- Drives a roller that pulls a string of lights, and carries the roller's lower bearing.
- Meshes with a 26-tooth gear, module 2, 20 degrees, at 50 centres. That gear spans from 5 below this one's lower face to 18 above it.
- A fixed guide lies 1 below the lower face. Only a foot 8 across rises from it, to carry the bearing's inner ring.
- Bearing: 625, 16 outside and 5 wide, its lower side 1 above the lower face.
- The drum sits on top, 14 above the lower face, with a 12 bore. Three M3 cap screws on a 13.5 radius come from below and clamp gear and drum.
- Torque on the driving gear is limited to 0.75 N m, at about 60 rpm.
- Ten a year.

Centres of 50 mm at module 2 make 50 teeth in all, so this gear has 24. The force at the teeth is 0.75 / 0.026 = 29 N. Over the full 14 mm of height that is about 3 MPa at a tooth's root, low enough for solid PETG. Cutting a metal gear for ten robots would buy nothing.

It is printed flat with the teeth upright, so the layers follow their profile. Each tooth is thinned by 0.2 mm. With the same on the mating gear, the pair has 0.4 mm of backlash to absorb printing error.

The bearing's seat is 6 mm deep, which sinks the bearing 1 mm. It is printed 0.08 mm under size, and the bearing is pressed in. The screw heads lie in 6.2 mm pockets, 3.6 mm deep, and so clear the guide. Between pocket and seat 2.4 mm of wall remains.

CAD program (CadQuery, mm):

```python
"""Roller gear. Its axis is z, and its lower face lies at z = 10."""

import math
import cadquery as cq


def sin(degrees):
    return math.sin(math.radians(degrees))


def cos(degrees):
    return math.cos(math.radians(degrees))


LEAD = 0.5  # lead-in chamfer
TIGHT = 0.08
CLEAR = {2.2: 2.6, 3: 3.4, 4: 4.5, 5: 5.5, 6: 6.6, 8: 8.4}  # ISO 273 clearance holes
B625 = (5, 8.5, 16, 5)
MODULE = 2
ROLLER_TEETH = 24
BACKLASH = 0.4
GEAR_Z0 = 10
DRUM_Z0 = 24
DRUM_BORE = 12
BEARING_SUNK = 1


def gear_outline(teeth):
    """Involute teeth of 20 degrees; the first points along x."""
    pitch = MODULE * teeth / 2
    base, tip, root = pitch * cos(20), pitch + MODULE, pitch - 1.25 * MODULE

    def involute(radius):
        angle = math.acos(min(base / radius, 1))
        return math.degrees(math.tan(angle) - angle)

    def at(radius, angle):
        return radius * cos(angle), radius * sin(angle)

    half = 90 / teeth - math.degrees(BACKLASH / 4 / pitch) + involute(pitch)
    radii = [root + (tip - root) * k / 4 for k in range(5)]
    wheel = cq.Workplane("XY", origin=(0, 0, GEAR_Z0)).moveTo(*at(root, involute(root) - half))
    for middle in (360 * k / teeth for k in range(teeth)):
        rising, falling = ([at(r, middle + side * (half - involute(r))) for r in radii] for side in (-1, 1))
        wheel = (
            wheel.spline(rising[1:], includeCurrent=True)
            .threePointArc(at(tip, middle), falling[-1])
            .spline(falling[-2::-1], includeCurrent=True)
            .threePointArc(at(root, middle + 180 / teeth), at(root, middle + 360 / teeth - half + involute(root)))
        )
    return wheel.close()


gear = (
    gear_outline(ROLLER_TEETH)
    .extrude(DRUM_Z0 - GEAR_Z0)
    .rotate((0, 0, 0), (0, 0, 1), 180 / ROLLER_TEETH)
)
gear = (
    gear.faces("<Z")
    .workplane(origin=(0, 0, GEAR_Z0))
    .cboreHole(DRUM_BORE, B625[2] - TIGHT, BEARING_SUNK + B625[3])
)
gear = gear.faces("<Z").edges(cq.selectors.RadiusNthSelector(0)).chamfer(LEAD)
gear = (
    gear.faces("<Z")
    .workplane(origin=(0, 0, GEAR_Z0))
    .polarArray(13.5, 0, 360, 3)
    .cboreHole(CLEAR[3], 6.2, 3.6)
)

result = gear
```
